On an exoskeleton's right leg this half of the knee drive's housing also ties the drive to the thigh; 100 a year. Measure from the knee axis and the housing's mid-plane, y rearward, z up. The drive screw stands at y −62; inside the housing its parts fill z 55 to 239 and reach 17 mm sideways. This half keeps the 10 mm idler axles at (−47, 72) and (−47, 212), 4 kN each, and locates the drive's 6 mm thrust pins at (−33, 234) and (−90, 234). A 25 mm joint pin passes through a cheek 14.5 mm out. Three M4 screws at (−92.5, 74), (−92.5, 152) and (−92.5, 218) join the outer half. The shank link turns between the two cheeks from 0 to 130°, and the housing stops it 2° past each end. A 51 × 10 × 2.4 mm angle reader lies in the cheek's inner face, 17 to 68 mm from the axis, along a line 15° forward of z. In axes whose z leans 7° rearward, two thigh blocks lie against the same plane and take M5 screws at (−9, 56.5), (−9, 69.5), (−9, 189), (−9, 203), (−9, 217) and (34, 210.5), and an M6 key screw at (12, 200). They pass on 120 N·m. In the housing's own axes, a 32 × 88 mm circuit board centred on (−9, 134) needs two M3 fixings 79 mm apart, and access to its back.

The thigh blocks lie beside the drive, so the cheek is simply carried on upward as a 5.5 mm web, in one piece with the housing. A separate bracket would add a joint in the path of the 120 N·m. The two groups of thigh screws are about 140 mm apart, so they pass it as a couple of 120 / 0.14 = 0.86 kN. Their heads are countersunk, because this face is next to the patient's leg.

The M6 key screw threads straight into the web. The board stands on two 4 mm bosses, and a 14 × 26 mm window behind it gives access from the patient's side; four M3 threads round it hold a cover.

Over the drive the wall is 3 mm, which an idler axle loads at 4,000 / 30 = 133 MPa. The dowel holes are H7, so that this half locates the drive.

It is milled from 7075-T6 plate, the room first, with the stock gripped by its edges. Turned over, it rests only on the rims of the open room and the kneecap guard and on the shank link's stop, which a vacuum plate cannot hold, and the web is too thin to clamp. So it is screwed to a fixture plate from below, by its three M4 threads and the web's four M3 threads, with 14.5 mm pads under the web, the cheek and the guard's 2 mm floor.

CAD program (CadQuery, mm):

```python
"""Right knee inner half."""

import math
import cadquery as cq

TUBE_Y = 12
KNEE_TILT = 7
SCREW_OFFSET = 62
IDLER_R = 15
BOX_HALF, BOX_DEEP, BOX_LONG, ROOM_X, CHEEK_X = 20, 36, 187, 17, 14.5
ROOM = (-33, 25, 3, 177)
KNEE_END = 52
IDLER_Z = (20, 160)
IDLER_PIN = 10
BOX_BOLTS, CAP_BOLTS, FOOT_BOLT = [(30.5, 22), (30.5, 100), (30.5, 166)], [(-30, 138), (30, 138)], (11, 9.8)
HEAD_BOLT, HEAD_PINS = (-22, 181.5), [(-29, 182), (28, 182)]
CHEEK_R = 21
PIN_D = 25
WEB_R = 33
KNEE_READER = 105
COLLAR_Z = 130
GUARD_R = 62
GUARD_X = 16.5
GUARD_END = 216
KNEE_STOP, KNEE_STOP_R = (75, 95), (38, 49)
THIGH_KEY_Z = 200
WEB_BOLTS = [(-9, 56.5), (-9, 69.5), (-9, 189), (-9, 203), (-9, 217), (34, 210.5)]
SERVO_HOLES = [(0, 39.5), (0, -39.5)]
KNEE_BOARD = (-9, 134)
BOARD_BOSS = 4
HATCH_AT = (-9, 107)
HATCH_BOLTS = [(u, v) for u in (-12, 12) for v in (-25, 25)]
PITCH = {3: 0.5, 4: 0.7}
CLEAR = {3: 3.4, 5: 5.5}


def polar(r, angle):
    return r * math.cos(math.radians(angle)), r * math.sin(math.radians(angle))


def swung(point, angle):
    """A point of a sketch, turned about the origin."""
    c, s = polar(1, angle)
    return point[0] * c - point[1] * s, point[0] * s + point[1] * c


def outline(*corners):
    """A closed wire in y, z through corners (u, v) or (u, v, radius)."""
    points = [cq.Vector(c[0], c[1]) for c in corners]
    path = cq.Workplane("YZ")
    for k, (corner, here) in enumerate(zip(corners, points)):
        back, on = (points[k - 1] - here).normalized(), (points[(k + 1) % len(points)] - here).normalized()
        r, half = sum(corner[2:]), back.getAngle(on) / 2
        start, end = here + back * (r / math.tan(half)), here + on * (r / math.tan(half))
        path = path.lineTo(start.x, start.y) if k else path.moveTo(start.x, start.y)
        if r:
            middle = here + (back + on).normalized() * (r / math.sin(half) - r)
            path = path.threePointArc((middle.x, middle.y), (end.x, end.y))
    return path.close()


def patch(u0, u1, v0, v1, r=0):
    return outline((u0, v0, r), (u1, v0, r), (u1, v1, r), (u0, v1, r))


def nose(a, b, r):
    """The corner between a and b, counter-clockwise, whose radius r is centred on the origin."""
    first = math.degrees(math.atan2(a[1], a[0]) + math.acos(r / math.hypot(*a)))
    span = (math.degrees(math.atan2(b[1], b[0]) - math.acos(r / math.hypot(*b))) - first) % 360
    return (*polar(r / math.cos(math.radians(span / 2)), first + span / 2), r)


def in_knee(y, z):
    return -SCREW_OFFSET - y, KNEE_END + z


def area(y0, y1, z0, z1, r=0):
    """A patch given in the cartridge's y and z."""
    (u0, v0), (u1, v1) = in_knee(y0, z0), in_knee(y1, z1)
    return patch(u0, u1, v0, v1, r)


KEY_HOLE = swung((TUBE_Y, THIGH_KEY_Z), -KNEE_TILT)

front, back, top = -SCREW_OFFSET - BOX_DEEP, BOX_DEEP - SCREW_OFFSET, KNEE_END + BOX_LONG
brow, hollow, shoulder = (front, KNEE_END), (14, 47), KNEE_END + COLLAR_Z - 4
web = [(*hollow, 4), (30, 45, 4), (47, 186, 10), (67, 194, 8), (69, 217, 6), (9, 228, 6), (-6, shoulder, 8), (back, shoulder, 3.5)]

half = (
    outline((back, top), (front, top), (*brow, 5), nose(brow, hollow, CHEEK_R), *web)
    .extrude(BOX_HALF)
    .faces(">X").edges().chamfer(1.5)
)

# the kneecap guard
# It ends 25 short of the straight knee's neck, as ISO 13854 asks for fingers.
guard = (
    cq.Workplane("YZ").circle(GUARD_R).extrude(GUARD_X)
    .intersect(outline((0, 0), (-90, 40), polar(120, GUARD_END)).extrude(GUARD_X))
    .union(
        outline(
            (-84, 44), (-74, 32, 8), polar(GUARD_R, 172), polar(GUARD_R - 3, GUARD_END), polar(WEB_R + 1.4, 265), (0, 0)
        ).extrude(GUARD_X)
    )
    # over the pulley and its anchors
    .union(cq.Workplane("YZ").circle(WEB_R + 1.5).extrude(GUARD_X))
    .union(outline((0, 0), polar(WEB_R + 1.4, 45), (12, 43)).extrude(GUARD_X))
)

# The bridge across the clevis is the knee's stop at both ends.
bridge = outline(
    *[polar(r, KNEE_STOP[0]) for r in KNEE_STOP_R], *[polar(r, KNEE_STOP[1]) for r in KNEE_STOP_R[::-1]]
).extrude(CHEEK_X)
clevis = (
    cq.Workplane("YZ").circle(GUARD_R - 3).extrude(CHEEK_X)
    .union(
        outline((-58, 0), (-58, 66), (back, 66), (back, top), (90, top), (90, -70), (0, -70)).extrude(CHEEK_X)
    )
    .cut(bridge)
)
half = half.union(guard).cut(clevis)

# The cartridge's room; the thick wall is hollowed between its screws.
half = half.cut(area(*ROOM[:3], BOX_LONG, 3.5).extrude(ROOM_X))
for span in [(29, 93), (107, 132), (144, 160)]:
    half = half.cut(area(0, -ROOM[0], *span, 6.5).extrude(ROOM_X))
half = half.cut(area(-BOX_DEEP - 1, BOX_DEEP + 1, ROOM[3] - 0.1, BOX_LONG + 1).extrude(ROOM_X))  # the head block

# Blind threads, with their drilled holes running on.
for d, depth in ((4, 11), (round(4 - PITCH[4], 1), 11 + 2 * PITCH[4])):
    half = half.cut(
        cq.Workplane("YZ").pushPoints([in_knee(*p) for p in BOX_BOLTS]).circle(d / 2).extrude(depth)
    )

# The pocket of the angle reader.
half = half.cut(patch(16.5, 69, -5.5, 5.5, 3.5).extrude(ROOM_X).rotate((0, 0, 0), (1, 0, 0), KNEE_READER))

# The hatch, and the bosses of the board.
u, v = HATCH_AT
half = half.cut(patch(u - 7, u + 7, v - 5, v + 21, 4).extrude(BOX_HALF))
servo_holes = [(KNEE_BOARD[0] + u, KNEE_BOARD[1] + v) for u, v in SERVO_HOLES]
half = half.union(
    cq.Workplane("YZ", origin=(CHEEK_X, 0, 0)).pushPoints(servo_holes).circle(3).extrude(-BOARD_BOSS)
)

# Holes from the outer face.
result = (
    half.copyWorkplane(cq.Workplane("YZ", origin=(BOX_HALF, 0, 0)))
    .pushPoints([(0, 0)]).hole(PIN_D)
    .pushPoints([in_knee(-IDLER_R, z) for z in IDLER_Z]).hole(IDLER_PIN)
    .pushPoints([in_knee(*p) for p in HEAD_PINS]).hole(6)
    .pushPoints([in_knee(*CAP_BOLTS[0])]).hole(3, BOX_HALF - ROOM_X)
    .pushPoints([in_knee(*CAP_BOLTS[1])]).hole(3, 6)
    .pushPoints([in_knee(*CAP_BOLTS[1])]).hole(3 - PITCH[3], 6 + 2 * PITCH[3])
    .pushPoints([in_knee(*FOOT_BOLT), in_knee(*HEAD_BOLT)]).cskHole(CLEAR[3], 2.24 * 3, 90, BOX_HALF - ROOM_X)
    .pushPoints([swung(p, -KNEE_TILT) for p in WEB_BOLTS]).cskHole(CLEAR[5], 2.24 * 5, 90, 6)
    .pushPoints([KEY_HOLE]).hole(6)
    .pushPoints([(HATCH_AT[0] + u, HATCH_AT[1] + v) for u, v in HATCH_BOLTS]).hole(3, BOX_HALF - CHEEK_X)
    .pushPoints(servo_holes).hole(3)
)
```
